The round hatch of a survey boat also carries a mast, through which part of the boat's weight is lifted. It closes on a plastic deck only 2.3 mm thick, which needs backing from below.

- Datum: the hatch's middle.
- Deck opening: 180 mm across, to be kept fully clear. The underside is flat out to a radius of 113.
- Six M5 screws on a 102 radius, the first 30 degrees from forward, evenly spaced. They reach 6.7 mm below the sheet.
- The hatch's O-ring presses down on the deck at a radius of 108.5, all the way round.
- Lifting pulls up to 60 N on one screw, besides the seal's squeeze.
- The screws are undone often, with no access to the underside.
- Yearly need: 25.

Loose nuts would drop when the screws are undone, and even nuts bonded to the deck would hold the screws but not the seal. The screws stand 102 mm apart, and between them the O-ring would push the thin sheet away and leak. So the backing is a closed ring, placed under the seal: from 102.5 to 110.5 mm radius, 8 mm wide.

That puts the ring just outside the screws' circle. Each screw gets an eye of 7 mm radius that merges with it and reaches in to 95 mm, which leaves 5 mm to the opening's edge.

The ring is laser-cut from 5 mm aluminium 5052 and tapped M5. The full thickness gives six turns of thread, metal that stands repeated opening where a thread in plastic would wear. The screws stand out 1.7 mm below it. The ring is bonded to the deck's underside, so that it stays in place when all six screws are out.

The part in CadQuery (millimetres):

```python
"""Hatch ring. Lies under the hatch's seal, with an eye at each screw."""

import cadquery as cq

BACKING_T = 5
HATCH_SCREW_R = 102

result = (
    cq.Workplane("XY")
    .circle(HATCH_SCREW_R + 8.5)
    .circle(HATCH_SCREW_R + 0.5)
    .extrude(BACKING_T)
    .polarArray(HATCH_SCREW_R, 30, 360, 6)
    .circle(7)
    .extrude(BACKING_T)
    .polarArray(HATCH_SCREW_R, 30, 360, 6)
    .circle(5 / 2)
    .cutBlind(BACKING_T)
)
```
